This part joins a robot joint's motor magnets to its 100:1 reducer. Distances run back from the end face of the reducer's input.

- Reducer input: 36 mm bore, six M4 threads on a 45 mm circle, 4.5 mm deep.
- Magnet ring: 62 mm bore, ending 18 mm back, bonded.
- Ball bearing: 25 mm bore, from 23.5 to 30.5, pressed on.
- Brake disc: from 33.7 to 36.2. Its 25 mm bore has two flats 23.6 mm apart. It must slide, and holds 3.2 N m.
- Encoder hub: 15.875 mm bore, from 48.5 to 52.5. Its cone-pointed screw, at 50.75, must always find the same angle.
- A 12.7 mm cable tube passes through the middle and hardly turns.
- 1,500 rpm, 5.2 N m at peak. Inertia counts 10,000-fold at the joint.
- Two per arm, 400 a year.

A sliding brake disc, a pressed bearing and a thin tip all ask for steel. I use 42CrMo4, turned, then milled, with journal and tip ground.

The cable tube sets the 14 mm bore, which clears it by 0.65 mm all round. Under the encoder hub that leaves a wall of 0.93 mm.

A 3 mm spigot centres the shaft in the reducer. Six M4 × 16 screws sit in counterbores from the rear and reach 4 mm into the input's threads. The magnets rest against a collar 1.5 mm thick.

The wide front part holds most of the inertia. Six 10 mm holes between the screws remove about 72 g at 24 mm radius, which saves 0.072 × 0.024² × 10,000 = 0.4 kg m² at the joint.

The flats start behind the bearing and run to the journal's end, so the brake disc slides on from the rear. A 1.5 mm cross hole in the tip takes the hub screw's cone and fixes its angle.

The part in OpenSCAD (millimetres):

```openscad
// Rotor shaft 32.

$fn = 96;

hole = 4.5;
sink = 8;  // counterbores
LEAD_IN = 0.5;
PLAY = 0.04;
BOND = 0.06;
SLIP = 0.02;

tail_journal = 25;
tail_flats = 23.6;
tail_boss_h = 4;
tail_brake_h = 19;

gear_depth = 32.5;
gear_face = 25;
gear_length = 65.5;
gear_bore = 36;
gear_in_pcd = 45;

motor_stack = 15;
motor_length = 27;
motor_bore = 62;

rotor_screw = 16;
HOUSING_BACK = 5.5;
ROTOR_ANGLES = [0:60:300];
LIGHTENING = [48, 10];  // circle and size of the holes between the screws
INPUT_THREAD = 4.5;
WINDING_GAP = 1.5;
SHAFT_BORE = 14;
SHAFT_TIP = 15.875;  // the motor hub sits on the shaft's tip
SET_HOLE = 1.5;
MOTOR_HUB_Z = 0.5;
MOTOR_RING_Z = 5;
RING_CLEAR = 0.5;
eps = 0.01;

// Heights in a drive, from the seat of the reducer's flange; the output looks up.
winding = (motor_length - motor_stack) / 2;
input = gear_face + 1 - gear_length;
stack_top = -gear_depth - 2 - winding;
rotor_end = stack_top - motor_stack - 2;
wall = stack_top - motor_stack - winding - WINDING_GAP;
back = wall - HOUSING_BACK;
brake_back = back - tail_brake_h;

motor_hub_screw = (MOTOR_HUB_Z + MOTOR_RING_Z) / 2;
journal_end = brake_back - MOTOR_HUB_Z;

// Outside and inside of the rotor shaft as (radius, z), each from the reducer's end.
spigot = (gear_bore - PLAY) / 2;
seat = (motor_bore - BOND) / 2;
journal = tail_journal / 2 + 0.003;
c = 0.3;
nose = input + 3;
collar = rotor_end - 1.5;
shoulder = journal_end;
tip = (SHAFT_TIP - SLIP) / 2;
end = brake_back - MOTOR_RING_Z + RING_CLEAR;

outside = [
    [spigot - c, nose], [spigot, nose - c], [spigot, input],
    [seat - c, input], [seat, input - c], [seat, rotor_end],
    [seat + 1.5, rotor_end], [seat + 1.5, collar],
    [journal + 1, collar], [journal + 1, wall],
    [journal, wall], [journal, shoulder + LEAD_IN], [journal - c / 2, shoulder],
    [tip, shoulder], [tip, end + c], [tip - c, end]
];
inside = [
    [SHAFT_BORE / 2 + c, nose], [SHAFT_BORE / 2, nose - c],
    [SHAFT_BORE / 2, end + c], [SHAFT_BORE / 2 + c, end]
];

flats_start = back - tail_boss_h;
rotor_screw_seat = input + INPUT_THREAD - 0.5 - rotor_screw;

// Places children on a bolt circle.
module ring_of(pcd, angles, z = 0) {
    for (a = angles)
        rotate([0, 0, a])
            translate([pcd / 2, 0, z])
                children();
}

module rotor_screw_hole() {
    translate([0, 0, -eps]) {
        cylinder(d = hole, h = input - collar + 2 * eps);
        cylinder(d = sink, h = rotor_screw_seat - collar + eps);
    }
}

difference() {
    rotate_extrude()
        polygon(concat(outside, [for (i = [len(inside) - 1:-1:0]) inside[i]]));

    ring_of(gear_in_pcd, ROTOR_ANGLES, collar)
        rotor_screw_hole();

    rotate([0, 0, 30])
        ring_of(LIGHTENING[0], ROTOR_ANGLES, collar - eps)
            cylinder(d = LIGHTENING[1], h = input - collar + 2 * eps);

    // flats for the brake disc
    for (way = [1, -1])
        translate([0, way * (tail_flats / 2 + 1), flats_start - tail_brake_h])
            cube([tail_journal, 2, 2 * tail_brake_h], center = true);

    translate([0, 0, brake_back - motor_hub_screw])
        rotate([0, 90, 0])
            cylinder(d = SET_HOLE, h = SHAFT_TIP);
}
```
